Each driven wheel of a delivery robot slides on two leaning posts. This part holds the posts' lower ends on the frame's bottom plate. Posts, wheel and springs are put together on the bench, and then screwed down as a unit. Datum: the plate's top face and the point midway between the posts.

- Posts: 16 mm, parallel, leaning 35 degrees in their common plane. Each ends in a shoulder with a 9 mm spigot, 7.5 mm long, tapped M6.
- Shoulder centres: 54.9 mm to each side, 12.3 mm above the plate.
- Plate: 8 mm thick, with 6.6 mm holes 24 mm to the side that the posts lean toward and 31 mm to the other.
- At the bottom of its travel the wheel's carrier comes down to 7.8 mm above the plate, within 34 mm of the middle.
- Loads: each post pulls with up to 155 N; the tyre bears up to 430 N, 58 mm to one side of the posts.
- Number: 4,000 a year.

What matters is that both posts stand parallel, so both seats belong in one solid piece. I mill it from flat steel bar; a bent bracket would not hold the angle closely enough for ball bushings. Free-cutting steel suits the milling and the reamed holes.

Between the posts the carrier leaves 7.8 mm, so the bar is 6 mm thick there and clears it by 1.8 mm. At each post a tooth rises to 18 mm, with its seat square to the leaning post. A 9 mm reamed hole takes the spigot, and the shoulder bears on the seat round it.

Under each seat 8 mm of steel remains. Below that, a 13 mm counterbore takes a washer and the M6 screw that pulls the post down. The screw's head stays inside the bar's thickness, so the bar still lies flat on the plate. Two M6 threads in the bar take the screws from under the plate. The bar is 22 mm wide, and 8.5 mm radii ease the teeth into it.

The part in OpenSCAD (millimetres):

```openscad
// Guide foot.

$fn = 96;
eps = 0.01;

BOTTOM_Z = 34;
BOTTOM_T = 8;
TOP_Z = 178;
DECK_Z = BOTTOM_Z + BOTTOM_T;
GUIDE_OFFSET = 45;
GUIDE_RAKE = 35;
// 15 down and 25 up: the wheels keep the floor while two castors are on a 25 mm ridge
DROOP = 18.5;
BUMP = 30.5;
SPIGOT_D = 9;
BUSH_L = 70;
RING_H = 5;
SEAT_L = 7;
BUSH_RISE = RING_H + DROOP;  // rises run along a post from its lower shoulder
SEAT_RISE = BUSH_RISE + BUSH_L + BUMP + RING_H;
GUIDE_L = SEAT_RISE + SEAT_L;
BAR_W = 22;
BAR_T = 6;
BAR_ENDS = [-70, 73];
BAR_SCREWS = [-24, 31];
BAR_SCREW_D = 6;
TOOTH_REACH = 10;
TOOTH_T = 8;
TOOTH_R = 8.5;
TOOTH_SINK_D = 13;

// The y and z of a point that is given across and along the guide posts.
function raked(across, along) = [
    across * cos(GUIDE_RAKE) - along * sin(GUIDE_RAKE),
    across * sin(GUIDE_RAKE) + along * cos(GUIDE_RAKE)
];

POST_WAY = raked(0, 1);
TOOTH_Y = GUIDE_OFFSET / POST_WAY[1];
TOOTH_Z = (TOP_Z - DECK_Z - GUIDE_L * POST_WAY[1]) / 2;
TOOTH_TOE = (BAR_T - TOOTH_Z) / raked(1, 0)[1];  // where a tooth's seat, and its flank, run into the bar
TOOTH_HEEL = (TOOTH_TOE - TOOTH_REACH) * tan(GUIDE_RAKE);

teeth = [-TOOTH_Y, TOOTH_Y];

module tooth_seat(y) {
    translate([0, y, TOOTH_Z])
        rotate([GUIDE_RAKE, 0, 0])
            children();
}

// The side view of a bar on z = 0, with a raked tooth at each of these places.
module guide_bar_side(teeth) {
    tooth = [
        raked(TOOTH_TOE, 0),
        raked(TOOTH_REACH, 0),
        raked(TOOTH_REACH, TOOTH_HEEL)
    ];
    row = [for (y = teeth) for (p = tooth) [y + p[0], TOOTH_Z + p[1]]];
    last = row[len(row) - 1];
    back = BAR_ENDS[0];
    front = BAR_ENDS[1];

    // round the inner corners at the toes and heels
    offset(r = -TOOTH_R)
        offset(delta = TOOTH_R)
            polygon(concat(
                [[front, 0], [back, 0], [back, BAR_T]],
                [for (i = [0 : len(row) - 2]) row[i]],
                [[front, BAR_T - (front - last[0]) / tan(GUIDE_RAKE)]]
            ));
}

difference() {
    rotate([90, 0, 90])
        linear_extrude(BAR_W, center = true)
            guide_bar_side(teeth);

    for (y = teeth)
        tooth_seat(y) {
            cylinder(d = SPIGOT_D, h = 24, center = true);
            translate([0, 0, -3 * TOOTH_T])
                cylinder(d = TOOTH_SINK_D, h = 2 * TOOTH_T);
        }

    for (y = BAR_SCREWS)
        translate([0, y, -eps])
            cylinder(d = BAR_SCREW_D, h = BAR_T + 2 * eps);
}
```
